This member joins the two leg sleeves of a wheeled engine hoist and carries its mast.

- Datum: midpoint between the sleeves, on the member's centreline.
- The sleeves' flat inner faces are 419 mm apart here. Each is turned 6 degrees, so they spread toward the front.
- The mast's foot plate sits 75 mm above the sleeves' underside. The member may not hang below that underside; only the nuts and ends of the mast's bolts do, by 19 mm.
- Two M16 bolts clamp the foot plate right through the member, 76 mm either side of the datum and 8 mm behind it.
- The mast is 80 mm wide and presses down with 99 kN at worst.
- Floors are wet and oily.
- 2,000 a year.

The load sits mid-span. Even if the ends could turn freely, 49.5 kN x about 190 mm gives 9.4 kNm. A 100 x 75 mm tube in S355 with a 6 mm wall, laid with its 75 mm side upright, keeps that near 220 MPa and fills the height available.

It is sawn to length with a 6 degree mitre at each end, so both ends lie flat on the sleeves for welding.

M16 bolts tightened across a hollow section would pull its walls in. I drill 32 mm holes through top and bottom for steel tubes that take the clamping. Each hole has a 3 mm countersink, so the weld can be dressed flush and the foot plate lies flat.

With both ends welded shut, hot air needs a way out. An 8 mm vent near each end of the front wall provides it. The vents sit 190 mm either side of the datum, which leaves 21 mm between each vent's edge and the joint. At 208 mm only 3 mm would be left, and a 6 mm fillet weld would run into the vent.

The part in CadQuery (millimetres):

```python
"""Cross tube."""

from math import cos, radians, tan
import cadquery as cq

TUBE_W, TUBE_H, TUBE_R = 80, 100, 8
BASE_WALL = 6
SPLAY = 6
SLEEVE_X = 211
CROSS_Y, CROSS_H, VENT_D = -370, 75, 8
CRUSH_HOLE = 32
WELD_BEVEL = 3  # countersink round each clamping tube: the tube's weld lies in it and is dressed flush
FOOT_BOLT_X = 76
FOOT_BOLT_BACK = 8
SIDES = (-1, 1)
CROSS_HALF = SLEEVE_X - CROSS_Y * tan(radians(SPLAY)) - TUBE_W / 2 / cos(radians(SPLAY))
VENT_X = 190  # keeps the vents clear of the end welds


def hollow_section(length, w, h, wall):
    """Rectangular hollow section, along x."""
    outer = cq.Workplane("XY").box(length, w, h).edges("|X").fillet(TUBE_R)
    inner = cq.Workplane("XY").box(length, w - 2 * wall, h - 2 * wall).edges("|X").fillet(TUBE_R - wall)
    return outer.cut(inner)


def turned(profile):
    """Solid of revolution about z from (radius, z) points."""
    return cq.Workplane("XZ").polyline(profile).close().revolve(360, (0, 0), (0, 1))


def weld_hole(across):
    """For a tube that is welded in through both walls, along z."""
    r, half = CRUSH_HOLE / 2, across / 2
    return turned([(0, -half), (r + WELD_BEVEL, -half), (r, WELD_BEVEL - half), (r, half - WELD_BEVEL), (r + WELD_BEVEL, half), (0, half)])


# splayed ends, longer at the -y side
end_shift = TUBE_H / 2 * tan(radians(SPLAY))
outline = (
    cq.Workplane("XY")
    .polyline([
        (-CROSS_HALF - end_shift, -TUBE_H / 2),
        (CROSS_HALF + end_shift, -TUBE_H / 2),
        (CROSS_HALF - end_shift, TUBE_H / 2),
        (-CROSS_HALF + end_shift, TUBE_H / 2),
    ])
    .close()
    .extrude(CROSS_H, both=True)
)
tube = hollow_section(2 * (CROSS_HALF + TUBE_W), TUBE_H, CROSS_H, BASE_WALL).intersect(outline)

for side in SIDES:
    tube = tube.cut(weld_hole(CROSS_H).translate((side * FOOT_BOLT_X, FOOT_BOLT_BACK, 0)))

vents = (
    cq.Workplane("XZ")
    .pushPoints([(side * VENT_X, 0) for side in SIDES])
    .circle(VENT_D / 2)
    .extrude(TUBE_H)
)
result = tube.cut(vents)
```
